Three of these tie together the side rails of a small remote-controlled car, which makes 60,000 a year. From the middle of the top face, the rails lie on top from 25 mm outwards and their side walls begin at 37 mm; a 2 mm screw comes down through each at 30 mm, where a conical seat 5.35 mm wide and 0.6 deep must fix the rail's place, and another at the middle holds the battery box. At the rear a gear of 14.25 mm radius turns 2.8 to 4.8 mm to one side, its axis 20 mm ahead and 6.5 below, and a peg of the motor mount bears on a straight edge 6.5 mm ahead; pupils need holes for 2 mm screws every 5 mm, and a hand that leans on the car's middle can roll each rail inwards with up to 575 N·mm and puts part of its 100 N on the strip's middle.

The peg sets the half width at 6.5 mm, so the strip is 13 mm wide, and 70 mm long to stay 2 mm clear of each side wall. It is an ABS moulding with a 2.2 mm web and two ribs under it, 12 mm deep in all.

The three main screws form their own thread in 1.6 mm pilot holes, in bosses 5 mm deep, which saves nuts. Low cones around the end holes enter the rails' seats. Ten 2.2 mm holes fill the 5 mm pitch between them, though the last at each end lies half under a rail.

A square lower corner on the web would lie 14.17 mm from the gear's axis and be struck, so I cut 1.5 mm off it over a 5 mm length, which leaves 0.4 mm. The ribs' outer faces stand 5.3 mm from the midline, inside the cut, and clear the gear by 0.5 mm. All three strips carry the cut, from one mould.

The hand load sets the ribs. With 1.1 mm ribs under the edges, 3 mm deep in all, the strip would have only 6 mm³ at the hole beside the cut: 575 N·mm over that is 96 MPa, more than twice ABS's yield of about 40 MPa, before any load at the middle. With all 100 N on its middle, and 50 N borne 38 mm out in each side wall, it has to take 1,900 N·mm. So the two ribs are 1.5 mm thick at the root and reach 12 mm below the top face, which gives about 83 mm³ at that hole and 23 MPa, without help from the battery box. The strip still needs a test, screwed to its rails.

The part in FreeCAD (millimetres):

```python
"""Strip. Origin in the middle of the top face."""

import math

import FreeCAD as App
import Part
from FreeCAD import Vector

DRAFT = 0.6  # degrees, on moulded walls; bores and low walls go without
FRAME_W = 78
TOP_ROW = 9
HOLE_D = 2.2
STRIP_L, STRIP_W, STRIP_T, STRIP_PITCH, STRIP_HOLES = 70, 13, 12, 5, 13
STRIP_WEB, STRIP_RIB, RIB_FACE = 2.2, 1.5, 5.3  # two ribs carry the hand load; their outer faces, from the midline, clear the axle gear
RELIEF_W, RELIEF_DEPTH = 5, 1.5  # under one edge of the web, where the axle gear passes
PILOT_D, PILOT_BOSS_D, PILOT_BOSS_L = 1.6, 4.6, 5  # the screws form their thread in the end holes and the middle one
SPIGOT_D = 5.3
SPIGOT_H = 0.6
SPIGOT_LEAD = 0.3
SCREW_X = FRAME_W / 2 - TOP_ROW
GEAR_W = 2
GEAR_X = -4.8


def both_ways(*places):
    return [way * place for place in places for way in (-1, 1)]


def drafted(length, width, depth, y=0):
    """A block down from z = 0, centred on (0, y), that narrows by the draft."""
    wires = []
    for down in (0, depth):
        inset = down * math.tan(math.radians(DRAFT))
        dx, dy = length / 2 - inset, width / 2 - inset
        corners = [(-dx, -dy), (dx, -dy), (dx, dy), (-dx, dy), (-dx, -dy)]
        wires.append(Part.makePolygon([Vector(cx, y + cy, -down) for cx, cy in corners]))
    return Part.makeLoft(wires, True, True)


def spigot(diameter):
    """A low cone on the strip, which enters a rail's seat."""
    return Part.makeCone(diameter / 2, diameter / 2 - SPIGOT_LEAD, SPIGOT_H)


def pilot_hole(top, sunk):
    """A hole for a thread-forming screw, led in at a depth under its mouth."""
    mouth, lead = HOLE_D / 2, (HOLE_D - PILOT_D) / 2
    bore_top = top - sunk - lead
    hole = Part.makeCylinder(PILOT_D / 2, bore_top + PILOT_BOSS_L, Vector(0, 0, -PILOT_BOSS_L))
    hole = hole.fuse(Part.makeCone(PILOT_D / 2, mouth, lead, Vector(0, 0, bore_top)))
    if sunk:
        hole = hole.fuse(Part.makeCylinder(mouth, sunk, Vector(0, 0, top - sunk)))
    return hole


edge = -STRIP_W / 2
strip = drafted(STRIP_L, STRIP_W, STRIP_WEB)

relief_x = GEAR_X + GEAR_W / 2 - RELIEF_W / 2
relief = Part.Face(Part.makePolygon([
    Vector(relief_x, edge, -STRIP_WEB),
    Vector(relief_x, edge + RELIEF_DEPTH, -STRIP_WEB),
    Vector(relief_x, edge, RELIEF_DEPTH - STRIP_WEB),
    Vector(relief_x, edge, -STRIP_WEB),
])).extrude(Vector(RELIEF_W, 0, 0))
strip = strip.cut(relief)

# the ribs come after the relief, so that it leaves them whole
ribs = [drafted(STRIP_L - 1, STRIP_RIB, STRIP_T, y) for y in both_ways(RIB_FACE - STRIP_RIB / 2)]
strip = strip.multiFuse(ribs).removeSplitter()

for k in both_ways(*range(1, STRIP_HOLES // 2)):
    strip = strip.cut(Part.makeCylinder(HOLE_D / 2, STRIP_T + 2, Vector(k * STRIP_PITCH, 0, -STRIP_T - 1)))

bosses = [
    Part.makeCone(PILOT_BOSS_D / 2 - 0.1, PILOT_BOSS_D / 2, PILOT_BOSS_L, Vector(x, 0, -PILOT_BOSS_L))
    for x in (-SCREW_X, 0, SCREW_X)
]
strip = strip.multiFuse(bosses).removeSplitter()

spigots = [spigot(SPIGOT_D).translated(Vector(x, 0, 0)) for x in both_ways(SCREW_X)]
strip = strip.multiFuse(spigots).removeSplitter()
for x in both_ways(SCREW_X):
    strip = strip.cut(pilot_hole(SPIGOT_H, 0).translated(Vector(x, 0, 0)))
strip = strip.cut(pilot_hole(0, 0.7))

result = strip.removeSplitter()
Part.show(result)
```
